- Keeps two dock rails at 550 mm centres at the open end of a carriage, where no frame tube can cross because a sprayer drives out there.
- Datum: floor, middle of the dock.
- Mates with two flat steel bars, one under each rail. Each is 80 mm wide and ends 250 mm from the middle; its underside is 8 mm and its top 18 mm above the floor.
- Load: the weight on the rails twists their beams and spreads the bars with up to 1.2 kN.
- Room: the sprayer's underside passes 80 mm above the floor. The concrete below may be uneven.
- Wet floor, wash-down.
- Quantity: 40 a year.

The rails try to spread, so the tie works in tension and a flat strip is enough. It is 500 mm long, to butt on both bars, and 50 × 4 mm in section: 1,200 N / 200 mm² = 6 MPa.

A tube would be stiffer in bending, which is not asked for, and would take height from the gap under the sprayer. The strip's top lies flush with the bars at 18 mm, so its underside stays 14 mm above the floor, higher than the bars themselves. Its 50 mm width leaves 15 mm of each bar's end free at both sides for the weld.

It is laser cut from S235 plate, welded at both ends and coated with the frame.

CAD program (FreeCAD, mm):

```python
"""Gauge tie. Origin in the middle of its top face, 18 above the floor; y runs from rail to rail, z up."""

import FreeCAD as App
import Part
from FreeCAD import Vector

PLATE = 4
BRIDGE_Y = (250, 400)
TIE_W = 50


def make_gauge_tie():
    return Part.makeBox(TIE_W, 2 * BRIDGE_Y[0], PLATE, Vector(-TIE_W / 2, -BRIDGE_Y[0], -PLATE))


result = make_gauge_tie()
Part.show(result)
```
